- Frame that holds a fine mesh over one window of a pool robot's debris basket. Dirty water comes from inside the basket and presses the panel outward onto the window's frame.
- Datum: the basket's inner floor corner, with z up.
- Window: 249 mm long, from z = 12 to z = 162. The flat wall round it is at least 269 mm long and runs from z = 2 to z = 176.
- The panel slides in from above, in a space 7.8 mm deep at the bottom and wider above. It stands on two small ribs of the basket's floor, whose tops are at z = 2. A cap closes the basket above it.
- Mesh: polyester cloth, 0.5 mm thick, on the dirty side. It must not come loose at its edge.
- Pressure: 5 kPa with a loaded mesh, up to 7 kPa if it blocks completely.
- Rinsed by hose. 80,000 a year.

The mesh can't carry pressure over a 249 mm window, so the frame needs ribs behind it. At 5 kPa the opening of 250 x 155 mm takes 194 N. Glass-filled polypropylene gives stiffness in a thin panel and stands pool water.

The frame is moulded straight onto the cloth, which bonds the whole edge with no gluing or clips. The cloth lies on a 9 mm border.

The panel is 268 x 173 mm and 7 mm deep, which with the mesh fits the 7.8 mm space. A rim 4 mm wide runs all round at full depth and lands flat on the wall about the window. The flow itself presses it shut.

Inside stand one long rib, two upright posts 28 mm apart and four diagonal braces, each 4 mm wide and 7 mm deep. They divide the mesh into small fields. Ribs and rim have 1° of draft, and the tool needs no slides.

The ribs are sized on 5 kPa. The 7 kPa case raises the load to 271 N and is to be tested.

The part in FreeCAD (millimetres):

```python
"""Filter panel. Deep ribs carry the mesh against 5 kPa. The rim is flat, and seals on the basket's window frame.

It is drawn lying flat, with the origin at its middle: Y points up in the basket, and Z from the mesh, at 0, out to the window.
"""

import math
import FreeCAD as App
import Part
from FreeCAD import Vector

panel_l = 268
panel_h = 173
panel_t = 7
panel_border = 9
panel_rib = 4
panel_posts = 14
panel_flange = 1.5


def slope(angle):
    return math.tan(math.radians(angle))


def outline(length, width, z, radius):
    """A rectangle around the Z axis, with rounded corners if it has a radius."""
    x, y = length / 2, width / 2
    if not radius:
        return Part.makePolygon([Vector(-x, -y, z), Vector(x, -y, z), Vector(x, y, z), Vector(-x, y, z), Vector(-x, -y, z)])
    i, j = x - radius, y - radius
    up = Vector(0, 0, 1)
    return Part.Wire([
        Part.LineSegment(Vector(-i, -y, z), Vector(i, -y, z)).toShape(),
        Part.makeCircle(radius, Vector(i, -j, z), up, 270, 360),
        Part.LineSegment(Vector(x, -j, z), Vector(x, j, z)).toShape(),
        Part.makeCircle(radius, Vector(i, j, z), up, 0, 90),
        Part.LineSegment(Vector(i, y, z), Vector(-i, y, z)).toShape(),
        Part.makeCircle(radius, Vector(-i, j, z), up, 90, 180),
        Part.LineSegment(Vector(-x, j, z), Vector(-x, -j, z)).toShape(),
        Part.makeCircle(radius, Vector(-i, -j, z), up, 180, 270),
    ])


def block(length, width, root, tip, radius, taper):
    """A rib or pocket along Z, of that size at its tip and wider at its root."""
    grow = abs(tip - root) * slope(taper)
    wide = outline(length + 2 * grow, width + 2 * grow, root, radius + grow if radius else 0)
    return Part.makeLoft([wide, outline(length, width, tip, radius)], True, True)


def rib(length, angle=0):
    shape = block(length, panel_rib - 2 * lean, 0, panel_t, 0, 1)
    return shape.rotated(Vector(0, 0, 0), Vector(0, 0, 1), angle)


a, b, lean = panel_l / 2 - panel_border, panel_h / 2 - panel_border, panel_t * slope(1)
diagonal = Vector(0.75 * a, panel_h / 2 - panel_rib / 2, 0)

panel = block(panel_l - 2 * lean, panel_h - 2 * lean, 0, panel_t, 2, 1)
panel = panel.cut(block(panel_l - 2 * panel_rib, panel_h - 2 * panel_rib, panel_t + 1, panel_flange, 1, 1))
panel = panel.cut(block(2 * a, 2 * b, -1, panel_t, 2, 0))
for way in (1, -1):
    brace = rib(2 * diagonal.Length - 1.5, way * math.degrees(math.atan2(diagonal.y, diagonal.x)))
    panel = panel.fuse(brace.cut(block(2 * panel_posts, panel_h, -1, panel_t + 1, 0, 0)))
panel = panel.fuse(rib(panel_l - panel_rib))
for x in (panel_posts, -panel_posts):
    panel = panel.fuse(rib(panel_h - panel_rib, 90).translated(Vector(x, 0, 0)))

result = panel.removeSplitter()
Part.show(result)
```
